- Clockwise propeller (seen from above) of a 100 g toy quadcopter with four rotors; two per craft, 200,000 a year.
- Aim: 25 g of lift at 5,580 rpm; 37 g at 6,800 rpm for 4.4 mN m. Top speed 7,100 rpm.
- Datum: rotor axis, z = 0 at the shaft's top; mm.
- Shaft 2.4 across, its top 4 mm with two flats 1.9 apart, tapped M1.2. Screw M1.2 x 4, head 2.6 across.
- A fixed bush ends at z -7.75; keep 0.15 above it.
- A motor housing, 12.3 across, stands 12 from the axis and reaches z -4.1.
- The bumper's edge passes 58 from the axis; stay at least 4 inside it.
- It hits walls and fingers, and children replace it.

Blades that meet walls and fingers should give way, so the propeller is moulded in PP.

It is 106 mm across, which keeps 5 mm inside the bumper's edge. There are two blades, widest, about 20 mm, at four tenths of the radius. Pitch, taken across the chord, is 20 to 21 degrees from near the root to the widest place and falls to about 14 toward the tip, and the blades thin from about 1.2 to 0.8 mm. Both blades are the same shape turned half round, so the propeller balances. The lift figures are to be tested.

The blades leave the hub about 8 mm above the shaft's top. Their trailing edges droop almost to its level, but still sweep more than 4 mm over the motor housing. A long hub, a little over 6 across, bridges that height and reaches down to the bush.

Ribs in the hub's foot crush on the round shaft and centre it. Above them the bore has the shaft's two flats, 3.7 long, for the torque. The screw head sits in a 3.4 recess on a 1 mm floor, and one screwdriver changes the propeller.

The model, in build123d:

```python
"""Propeller A. Here z = 0 is the hub's top, 8.1 above the shaft's top; PROP_Z, HUB_Z and SHAFT_TOP are heights in the craft."""

from functools import cache
from math import cos, hypot, radians, sin, tan
from build123d import *

RIB_DRAFT = 0.6
LEAD_IN = 0.3
PRESS = 0.1
SHAFT_D = 2.4
FLAT_AT = 0.95
FLATS_L = 4
FLATS_A = 2
PROP_SCREW_D = 1.2
PROP_Z, HUB_Z, HUB_D, HUB_RECESS_D = 38.5, 22.8, 6.3, 3.4
SHAFT_TOP, HUB_FLOOR, HUB_PLAY, HUB_RIB_R, HUB_RIB_SPREAD = 30.4, 1, 0.1, 0.4, 25
PROP_R = 53
BLADE = ((0, 0, 0, 18, 2.2), (5, 0.2, 14, 20, 1.6), (10, 0.6, 18, 27, 1.15), (21, 0.8, 16, 38, 0.9), (35, 1, 15, 39, 0.8), (60, 1.2, 14, 42, 0.75))
PLANFORM = ((4, 5.1, 10), (21, 14.2, 6), (PROP_R - 0.6, 4.9, 4.5), (PROP_R + 0.6, -6.2, 5.5), (36, -6.9, 200), (7, -5.9, 30))
UP = (Align.CENTER, Align.CENTER, Align.MIN)


def slope(angle):
    return tan(radians(angle))


def polar(radius, angle):
    return Vector(radius * cos(radians(angle)), radius * sin(radians(angle)))


def level(z):
    return Plane.XY.offset(z)


def peg(x, y, d, start, end, draft=RIB_DRAFT):
    """A drafted round, d across at height start and narrower toward height end."""
    return Solid.make_cone(d / 2, d / 2 - abs(end - start) * slope(draft), abs(end - start), Plane((x, y, start), z_dir=(0, 0, end - start)))


def funnel(x, y, d, z, way=-1):
    """The lead-in of a bore whose mouth lies at height z."""
    return peg(x, y, d + 2 * LEAD_IN, z, z + way * (LEAD_IN + 0.1), 45)


def blade_row(x):
    """Drop, pitch angle on the line y = 0, camber radius and thickness at x; the far blade is the near one turned half round."""
    a, b = next((a, b) for a, b in zip(BLADE, BLADE[1:]) if abs(x) <= b[0])
    drop, pitch, camber, thick = (u + (v - u) * (abs(x) - a[0]) / (b[0] - a[0]) for u, v in zip(a[1:], b[1:]))
    return drop, pitch if x > 0 else -pitch, camber, thick


def blade_plate(top=0, bottom=1, below=0):
    """The twisted, cambered plate of both blades, between two shares of its thickness; z = 0 is the hub's top."""
    sections, half = [], 20
    for x in range(-60, 61, 5):
        drop, pitch, camber, thick = blade_row(x)
        faces = []
        for share, lower in ((top, 0), (bottom, below)):
            z = lambda y: -drop - y * slope(pitch) - y * y / (2 * camber) - share * thick * hypot(1, slope(abs(pitch)) + 0.1) - lower
            faces.append([Vector(x, -half, z(-half)), Vector(x, 0, 2 * z(0) - (z(-half) + z(half)) / 2), Vector(x, half, z(half))])
        back, face = faces
        sections.append(Face(Wire([Edge.make_bezier(*back), Edge.make_line(back[-1], face[-1]), Edge.make_bezier(*face[::-1]), Edge.make_line(face[0], back[0])])))
    with BuildPart() as plate:
        loft(sections)
    return plate.part


def flat_angles(flats):
    return [90 + 360 * k / flats for k in range(flats)]


def keyed(flats):
    """The section of a rotor shaft's upper end."""
    with BuildSketch() as section:
        Circle(SHAFT_D / 2)
        with Locations(*[Rot(0, 0, angle) * Pos(FLAT_AT, 0) for angle in flat_angles(flats)]):
            Rectangle(SHAFT_D, SHAFT_D, align=(Align.MIN, Align.CENTER), mode=Mode.SUBTRACT)
    return section.sketch


def propeller(clockwise, flats):
    foot, stop = HUB_Z - PROP_Z, SHAFT_TOP - PROP_Z
    corners, step = [(way * x, way * y, r) for way in (1, -1) for x, y, r in PLANFORM], stop - FLATS_L + 0.3
    with BuildPart() as piece:
        with BuildSketch(level(foot)) as plan:
            Polygon(*[(x, y) for x, y, _ in corners[::-1]], align=None)
            for x, y, r in corners:
                fillet(plan.vertices().sort_by_distance((x, y, 0))[0], r)
        extrude(amount=5 - foot)
        add(blade_plate(), mode=Mode.INTERSECT)
        if not clockwise:
            mirror(about=Plane.XZ, mode=Mode.REPLACE)
        add(peg(0, 0, HUB_D + 0.2, -1.5, foot))
        add(peg(0, 0, HUB_RECESS_D + 0.1, 1, stop + HUB_FLOOR), mode=Mode.SUBTRACT)
        # A push fit: crush ribs centre the hub's foot on the shaft, and the bore above them has the size of its keyed end
        with BuildSketch(level(foot)):
            Circle((SHAFT_D + HUB_PLAY) / 2)
            with Locations(*[polar((SHAFT_D - PRESS) / 2 + HUB_RIB_R + 0.01, angle + side * HUB_RIB_SPREAD) for angle in flat_angles(flats) for side in (1, -1)]):
                Circle(HUB_RIB_R, mode=Mode.SUBTRACT)
        extrude(amount=step - foot, mode=Mode.SUBTRACT)
        extrude(level(step) * keyed(flats), amount=stop - step, mode=Mode.SUBTRACT)
        add(funnel(0, 0, SHAFT_D - PRESS, foot, 1), mode=Mode.SUBTRACT)
        with Locations((0, 0, stop)):
            Cylinder(PROP_SCREW_D / 2 + 0.1, HUB_FLOOR, align=UP, mode=Mode.SUBTRACT)
    return piece.part


@cache
def make_propeller_a():
    """Turns clockwise, seen from above."""
    return propeller(True, FLATS_A)


result = make_propeller_a()
```
